A gearmotor swings a robot's flippers through a roller chain. Its driving wheel must also carry a support bearing, because the chain's pull is too much for the gearhead alone. Distances are from the gearhead's face.

- Shaft: 12 mm, 29.5 mm long; 4 mm key from 8.5 to 28.5 mm, its top 7.5 mm from the axis.
- Chain: ISO 606 08B, centred at 25.5 mm. The driven wheel has 20 teeth; the reduction is 20:11.
- Support bearing: 20 × 32 × 7 mm, from 40 to 47 mm; inner ring 23.8 mm outside.
- Screw heads, 8.5 mm across on a 20 mm radius, reach 13 mm.
- Torque up to 38.5 N m, both ways; chain pull up to 1724 N.
- The bearing is fitted before the wheel goes on the shaft.
- 40 a year.

The bearing sits beyond the shaft's end, so wheel and journal are one piece, 37 mm long. That keeps them concentric.

The key decides the material. It touches the wheel over 1.5 × 16 mm, and 38.5 N m at 6.75 mm radius gives about 240 MPa. I choose 42CrMo4; the key itself still needs an endurance test.

Eleven teeth, 7 mm thick, fit the chain's 7.75 mm inner width. The 28 mm hub passes the screw heads with 1.75 mm to spare and holds an M3 set screw over the key.

A 23 mm neck makes the bearing's shoulder, below the inner ring's 23.8 mm. Neck and journal are bored to 16.5 mm. Even with the whole 1724 N on the bearing, the neck's root sees 1724 × 14.5 / 878 = 28 MPa. The journal is 0.01 mm tight. The piece is turned, broached, and its teeth milled.

The model, in CadQuery:

```python
"""Motor sprocket. z = 0 is the hub's end, 10 mm from the gearhead's face, and z points away from the gearhead.

HALF_W, INNER_W, SPROCKET_Y and BRIDGE_Y count from the robot's middle, where the gearhead's face lies at 92 mm.
"""

import math
import cadquery as cq

LEAD_IN = 0.5
SMALL_PRESS = 0.01
HALF_W = 148
SIDE_T = 8
INNER_W = HALF_W - SIDE_T
MOTOR_SHAFT = 12
MOTOR_KEY = 4
MOTOR_KEYWAY = 7.8
CHAIN_PITCH = 12.7
MOTOR_SPROCKET = 11
SPROCKET_T = 7
SPROCKET_Y = 114
ROLLER_SEAT, SPROCKET_ADDENDUM = 8.7, 4.2
SPROCKET_HUB_D, SPROCKET_HUB_L = 28, 12
SPROCKET_BEARING, JOURNAL_SHOULDER, JOURNAL_BORE = (20, 23.8, 32, 7), 23, 16.5  # 6804: takes the chain's pull off the gearhead's shaft
BRIDGE_T = 8
BRIDGE_Y = INNER_W - BRIDGE_T


def polar(radius, angle, x=0.0, y=0.0):
    return cq.Vector(x + radius * math.cos(math.radians(angle)), y + radius * math.sin(math.radians(angle)))


def chain_radius(teeth):
    return CHAIN_PITCH / 2 / math.sin(math.pi / teeth)


def arc_middle(center, start, end, radius):
    """The point halfway along the short arc from start to end."""
    return center + ((start - center) + (end - center)).normalized() * radius


def sprocket_outline(teeth, z):
    """Roller chain teeth, with a seat on +x."""
    radius, step = chain_radius(teeth), 360 / teeth
    flank = CHAIN_PITCH - ROLLER_SEAT / 2
    tip = sprocket_tip(teeth) / 2
    # angle at the wheel's centre between a flank's centre and its end at the tip
    lean = math.degrees(math.acos((radius**2 + tip**2 - flank**2) / (2 * radius * tip)))

    start = polar(ROLLER_SEAT / 2, -90 - step / 2, radius)
    outline = cq.Workplane("XY", origin=(0, 0, z)).moveTo(start.x, start.y)
    for i in range(teeth):
        angle = i * step
        seat, following = polar(radius, angle), polar(radius, angle + step)
        foot = polar(ROLLER_SEAT / 2, angle + 90 + step / 2, seat.x, seat.y)
        next_foot = polar(ROLLER_SEAT / 2, angle - 90 + step / 2, following.x, following.y)
        rise, fall = polar(tip, angle + step - lean), polar(tip, angle + lean)
        outline = (
            outline.threePointArc(polar(radius - ROLLER_SEAT / 2, angle), foot)
            .threePointArc(arc_middle(following, foot, rise, flank), rise)
            .threePointArc(polar(tip, angle + step / 2), fall)
            .threePointArc(arc_middle(seat, fall, next_foot, flank), next_foot)
        )
    return outline.close()


def sprocket_tip(teeth):
    return round(CHAIN_PITCH / math.tan(math.pi / teeth) + 2 * SPROCKET_ADDENDUM)


def motor_wheel(teeth, width, hub_d, hub_l):
    """A toothed wheel for the gearmotor's shaft, with a set screw over the key."""
    key = cq.Workplane("XY").box(MOTOR_KEYWAY, MOTOR_KEY, hub_l + width, centered=(False, True, False))
    set_screw = cq.Workplane("YZ", origin=(0, 0, hub_l / 2)).circle(1.5).extrude(hub_d / 2)
    bore = cq.Workplane("XY").circle(MOTOR_SHAFT / 2).extrude(hub_l + width)
    return (
        cq.Workplane("XY")
        .circle(hub_d / 2)
        .extrude(hub_l)
        .union(sprocket_outline(teeth, hub_l).extrude(width))
        .cut(bore)
        .faces("<Z")
        .edges()
        .chamfer(LEAD_IN)
        .cut(key)
        .cut(set_screw)
    )


face, shoulder = SPROCKET_HUB_L + SPROCKET_T, SPROCKET_HUB_L + BRIDGE_Y - SPROCKET_Y
journal, end = SPROCKET_BEARING[0] + SMALL_PRESS, shoulder + SPROCKET_BEARING[3]
journal_piece = (
    cq.Workplane("XY", origin=(0, 0, face))
    .circle(JOURNAL_SHOULDER / 2)
    .extrude(shoulder - face)
    .faces(">Z")
    .workplane()
    .circle(journal / 2)
    .extrude(end - shoulder)
    .faces(">Z")
    .edges()
    .chamfer(LEAD_IN)
    .faces(">Z")
    .workplane()
    .hole(JOURNAL_BORE)
)

result = motor_wheel(MOTOR_SPROCKET, SPROCKET_T, SPROCKET_HUB_D, SPROCKET_HUB_L).union(journal_piece)
```
